- Drives the tilt of a small camera head from a worm gearmotor.
- Shaft: 6 mm diameter with a flat 0.5 mm deep, reaching 18 mm from the motor's mounting face. A 3 mm bracket lies on that face.
- It meshes with a brass sector: module 1, 20° pressure angle, cut as part of 54 teeth, 6 mm wide, from 4.5 to 10.5 mm off the mounting face. Axes are 35.5 mm apart.
- A guard of 10.5 mm inside radius surrounds it and closes 18.5 mm from the mounting face.
- The head takes up to 2.4 N m at the sector's axis and reverses often. No oil bath.
- It must come off the shaft for service.
- Needed: 400 a year.

The centre distance fixes the teeth: 2 × 35.5 − 54 = 17, which is also about the fewest that a 20° hob cuts without undercutting. At 2.4 N m the pinion sees 0.76 N m, or 89 N at the tooth. On 6 mm of contact that is roughly 50 MPa at the root, easy for 303 stainless, which also runs well on brass.

The teeth are 7 mm wide and overlap the sector by 0.5 mm on each side, so small errors along the shaft cost no contact. The hub is 13 mm across, below the 14.5 mm root circle, so the hob runs out over it freely. Overall length is 14 mm: it starts 1 mm off the bracket and ends flush with the shaft.

An M3 set screw through the hub bears on the flat. Blank and bore are turned and reamed before hobbing, and the thread comes last.

CAD program (CadQuery, mm):

```python
"""Tilt pinion. Its toothed end is on z = 0, which lies 4 mm off the motor's mounting face; z points away from the motor."""

from math import acos, cos, degrees, pi, radians, sin, tan
import cadquery as cq

PINION_TEETH = 17
BACKLASH = 0.12
TILT_MODULE = 1
TILT_PINION = dict(module=TILT_MODULE, width=7, hub_d=13, length=14, bore=6, screw=3)


def polar(r, angle):
    return (r * cos(radians(angle)), r * sin(radians(angle)))


def gear(module, teeth):
    """Involute teeth of 20 degrees, one of them on +x."""
    pitch_r = module * teeth / 2
    base, root, tip = pitch_r * cos(radians(20)), pitch_r - 1.25 * module, pitch_r + module
    involute = lambda r: tan(acos(base / r)) - acos(base / r)
    half = lambda r: degrees((pi * module / 2 - BACKLASH) / (2 * pitch_r) + involute(pitch_r) - involute(max(r, base)))
    at = lambda r, side, tooth: polar(r, tooth * 360 / teeth + side * half(r))
    start = max(root, base)
    outline = cq.Workplane("XY").moveTo(*at(root, -1, 0))
    for k in range(teeth):
        if k:
            outline = outline.lineTo(*at(root, -1, k))
        if root < base:
            outline = outline.lineTo(*at(base, -1, k))
        outline = (
            outline.threePointArc(at(pitch_r, -1, k), at(tip, -1, k))
            .threePointArc(at(tip, 0, k), at(tip, 1, k))
            .threePointArc(at(pitch_r, 1, k), at(start, 1, k))
        )
        if root < base:
            outline = outline.lineTo(*at(root, 1, k))
    return outline.close()


def pinion(module, width, hub_d, length, bore, screw):
    wheel = (
        gear(module, PINION_TEETH)
        .extrude(width)
        .union(
            cq.Workplane("XY", origin=(0, 0, width))
            .circle(hub_d / 2)
            .extrude(length - width)
            .faces(">Z")
            .edges()
            .chamfer(0.3)
        )
        .faces(">Z")
        .workplane(origin=(0, 0, length))
        .cskHole(bore, bore + 0.6, 90)
    )
    set_screw = (
        cq.Workplane("YZ", origin=(hub_d / 2, 0, (width + length) / 2))
        .circle(screw / 2)
        .extrude(-(hub_d / 2 - 1))
    )
    return wheel.cut(set_screw)


result = pinion(**TILT_PINION)
```
